A tilting camera hangs between the two sides of a fork, and each side is a box with one of these parts as its top and one as its bottom, 24.7 mm apart; at four a craft, that is 800 a year. From the tilt axis and the craft's centre plane (distance out, then aft, mm), the hub's M3 screws are at (94.5, 66) and (104.5, 46), 6 mm posts with M3 screws at (94.5, -15.5), (111.5, -15.5) and (94.5, 35), a 3 mm upright web at 98 to 101 out with an 18 mm tab centred 9 aft, and a 2 mm end plate with a 6 mm tab centred at (98, -20). The cradle turns just inside, out to 87.5 mm and to 89.1 mm at the screw heads that pass this part, and a hard landing puts 34 N on each side at the tilt axis.

Top and bottom work as the flanges of a beam. The landing moment at the nearer hub screw is 34 N x 46 mm = 1.6 N m, and across 26.7 mm that is a push and a pull of 59 N. Through the 16.8 x 2 mm left beside a screw hole this is under 2 MPa, so 2 mm G10 sheet is plenty, and I rout it.

The strip is 20 mm wide and 95 mm long. Its inner edge, at 90 mm, clears the cradle by 2.5 mm and the screw heads that pass it by 0.9 mm. At the front an ear takes its outer edge to 115.5 mm, because the outer post's screw, at 111.5 mm, would otherwise miss it.

The slots for web and end plate have round ends beyond the tabs' length, so square tabs enter a routed slot, with 0.2 mm of play across their thickness and about 1 mm along their length. Turned over, the same strip fits the other side of the craft, so all four are one part. A 5.5 mm hole and ten of 1.6 mm complete it.

The part in CadQuery (millimetres):

```python
"""Fork strip. x runs out from the craft's centre plane and y runs aft, with the tilt axis at y = -97."""

import cadquery as cq

PLATE = 2                           # black glass-epoxy sheet
CLEAR_M3 = 3.2
FORK_X, FORK_W = 90, 20
HORN_BOLTS = ((94.5, -31), (104.5, -51))
STRIP_FRONT, STRIP_REAR = -120, -25
FORK_BOLTS = ((94.5, -112.5), (111.5, -112.5), (94.5, -62))
WEB_X = 98
WEB_T = 3
WEB_TAB = 18
WEB_TAB_Y = -88
TAB_PLAY = 0.2
END_X = 98
END_Y = -117
END_TAB = 6


def outline(corners):
    """A plate through corners (x, y, radius)."""
    plate = cq.Workplane("XY").polyline([corner[:2] for corner in corners]).close().extrude(PLATE)
    for x, y, radius in corners:
        plate = plate.edges(cq.selectors.NearestToPointSelector((x, y, PLATE / 2))).fillet(radius)
    return plate


outer, ear_y = FORK_X + FORK_W, FORK_BOLTS[1][1]
strip = (
    outline([(FORK_X, STRIP_REAR, 4), (FORK_X, STRIP_FRONT, 3), (outer + 5.5, STRIP_FRONT, 6), (outer + 5.5, ear_y + 4, 4), (outer, ear_y + 8, 3), (outer, STRIP_REAR, 15)])
    .pushPoints([(WEB_X + WEB_T / 2, WEB_TAB_Y)])
    .slot2D(WEB_TAB + WEB_T + TAB_PLAY, WEB_T + TAB_PLAY, angle=90)
    .cutBlind(PLATE)
    .pushPoints([(END_X, END_Y)])
    .slot2D(END_TAB + PLATE + TAB_PLAY, PLATE + TAB_PLAY)
    .cutBlind(PLATE)
    .pushPoints([(HORN_BOLTS[1][0], FORK_BOLTS[2][1])])
    .circle(2.75)
    .cutBlind(PLATE)
    .pushPoints([*FORK_BOLTS, *HORN_BOLTS])
    .circle(CLEAR_M3 / 2)
    .cutBlind(PLATE)
)
for y, rows in ((WEB_TAB_Y, 4), (-41, 1)):
    holes = cq.Workplane("XY", origin=(FORK_X + FORK_W / 2, y, 0)).rarray(11, 10.5, 2, rows).circle(0.8).extrude(PLATE)
    strip = strip.cut(holes)

result = strip
```
